I need a small insert that holds twelve crimp splice protectors, each 30 x 3 x 1.2 mm, in a fibre tray. The installer presses them in by finger and must be able to take each one out again. A box uses four inserts, so that is 16,000 a year.

It stands on the tray's floor. From the insert's centre, in mm: the floor has two 2.0 holes at x ±8, 1.2 deep. Snap hooks stand at y ±8.9; their noses reach in 0.55, with undersides 6.25 above the floor, and should hold the insert down. The tray's lid lies 7.8 above the floor. Protectors lie along x, and bare fibres leave both ends.

Twelve slots side by side would not fit between the hooks, so I put two protectors on edge in each of six slots. Two take 6 mm of height. With a 1 mm floor and lips above them, the comb is 7.7 mm high and just clears the lid.

It is an ABS moulding, 24 x 17.5 mm. Seven fins, 1.2 mm thick at 2.55 mm pitch, leave 1.35 mm slots for the 1.2 mm protectors. Small lips near the fins' tops narrow each slot to 1.0 mm. The fins spring apart as a protector is pressed in, then close over it. The lips are staggered from slot to slot, so no fin is thinned from both sides. Windows through the floor below them let a plain two-part mould form their undersides.

Steps along both long sides, 6.1 mm up, go under the tray's hooks with 0.15 mm to spare. Two 1.8 mm pegs fix the position.

The model, in FreeCAD:

```python
"""Splice holder. Comb for twelve crimp protectors of 30 x 3 x 1.2; its springy fins close over them with lips."""

import math

import FreeCAD as App
import Part
from FreeCAD import Vector

TRAY_FLOOR = 1.2
DRAFT = 0.5
COMB_L = 24
COMB_H = 7.7
COMB_FLOOR = 1
SLOTS = 6
SLOT_PITCH = 2.55
FIN_T = 1.2
FIN_LIP, FIN_LIP_X, LIP_WINDOW = (5, 1, 0.45), 3, (5.4, 1.5)  # lips: length, gap, lead-in
FIN_LIP_Z = COMB_H - FIN_LIP[2]
COMB_STEP = (0.5, 6.1)  # under the hooks
COMB_W = SLOTS * SLOT_PITCH + FIN_T + 2 * COMB_STEP[0]
COMB_PEG_X, COMB_PEG_D = 8, 2


def drafted_block(length, width, height, middle):
    """Block on the middle of its base, narrowing upwards by the draft."""
    x, y = length / 2, width / 2
    inset = height * math.tan(math.radians(DRAFT))
    block = Part.makeWedge(-x, 0, -y, -y + inset, -x + inset, x, height, y, y - inset, x - inset)
    block.Placement = App.Placement(middle, App.Rotation(Vector(1, 0, 0), 90))  # a wedge narrows along y
    return block


def lip_places():
    """Middles of the lips of a comb's slots; they are staggered, so that no fin is thinned from both sides."""
    return [((-1) ** n * FIN_LIP_X, (n - (SLOTS - 1) / 2) * SLOT_PITCH) for n in range(SLOTS)]


def comb_windows():
    """Windows under the lips."""
    spread = 2 * FIN_LIP_Z * math.tan(math.radians(DRAFT))  # they widen downwards
    return [
        drafted_block(LIP_WINDOW[0] + spread, LIP_WINDOW[1] + spread, FIN_LIP_Z, Vector(x, y, 0))
        for x, y in lip_places()
    ]


(length, gap, lead), root = FIN_LIP, LIP_WINDOW[1] / 2 + 0.05
fins = [
    drafted_block(COMB_L, FIN_T, COMB_H - COMB_FLOOR, Vector(0, (n - SLOTS / 2) * SLOT_PITCH, COMB_FLOOR))
    for n in range(SLOTS + 1)
]
steps = [
    drafted_block(COMB_L, FIN_T, COMB_STEP[1] - COMB_FLOOR, Vector(0, side * (COMB_W - FIN_T) / 2, COMB_FLOOR))
    for side in (-1, 1)
]
profile = Part.makePolygon([
    Vector(-length / 2, root, -lead),
    Vector(-length / 2, root, lead),
    Vector(-length / 2, gap / 2, 0),
    Vector(-length / 2, root, -lead),
])
lip = Part.Face(profile).extrude(Vector(length, 0, 0))
lip_pair = [lip, lip.mirror(Vector(0, 0, 0), Vector(0, 1, 0))]
peg_h = TRAY_FLOOR - 0.1
pegs = [
    Part.makeCylinder(COMB_PEG_D / 2 - 0.1, peg_h, Vector(x, 0, -peg_h))
    for x in (-COMB_PEG_X, COMB_PEG_X)
]

comb = Part.makeBox(COMB_L, COMB_W, COMB_FLOOR, Vector(-COMB_L / 2, -COMB_W / 2, 0))
comb = comb.fuse(fins + steps).removeSplitter().cut(comb_windows())
lips = [half.translated(Vector(x, y, FIN_LIP_Z)) for x, y in lip_places() for half in lip_pair]

result = comb.fuse(lips + pegs).removeSplitter()
Part.show(result)
```
